Each side of a robot's turret has a hand hole through which fitters reach the cable clamps. It needs a lid.

- Hole: 64 × 136 mm with rounded corners, in a flat upright pad 194 mm high.
- Threads in the pad: four M8, on a rectangle of 90 × 162 mm centred on the hole.
- Keeps scale, drips and stray tools off the cables; it need not be gas-tight.
- Takes a kick or a knock from a pallet without denting into the cables.
- Comes off and goes on often, by people in gloves.
- 3,000 a year, two to a robot.

A flat lid is enough, since the pad is flat and nothing has to be sealed. It is laser-cut from 3 mm mild steel. At 3,000 a year a stamping die would save little on so plain an outline.

The plate is 116 × 188 mm. It overlaps the hole by 26 all round and stays inside the pad's height. The four 9 mm holes sit 13 from the edges, which leaves 8.5 mm of metal outside each. Over a gap only 64 wide, 3 mm of steel stands up to a kick.

It has no folds and is the same both ways up and on both sides of the robot, so it can't be fitted wrongly. Corners are rounded to 8 mm and the edges tumbled for the hands that take it off.

The model, in FreeCAD:

```python
"""Cable cover."""

import FreeCAD as App
import Part
from FreeCAD import Vector

CLEAR = {8: 9}
SHEET = 3  # covers and brackets
CABLE_COVER = (116, 188)
COVER_EDGE = 13  # edge to screw


def corners(width, height):
    return [(sx * width / 2, sy * height / 2) for sx in (-1, 1) for sy in (-1, 1)]


def cover_screws(size):
    return corners(size[0] - 2 * COVER_EDGE, size[1] - 2 * COVER_EDGE)


thickness = SHEET
width, height = CABLE_COVER
radius = 8

plate = Part.makeBox(width, height, thickness, Vector(-width / 2, -height / 2, 0))
upright = [
    e for e in plate.Edges
    if abs(e.Vertexes[0].X - e.Vertexes[1].X) < 1e-6
    and abs(e.Vertexes[0].Y - e.Vertexes[1].Y) < 1e-6
]
plate = plate.makeFillet(radius, upright)

holes = [
    Part.makeCylinder(CLEAR[8] / 2, thickness + 2, Vector(x, y, -1))
    for x, y in cover_screws(CABLE_COVER)
]

result = plate.cut(holes)
Part.show(result)
```
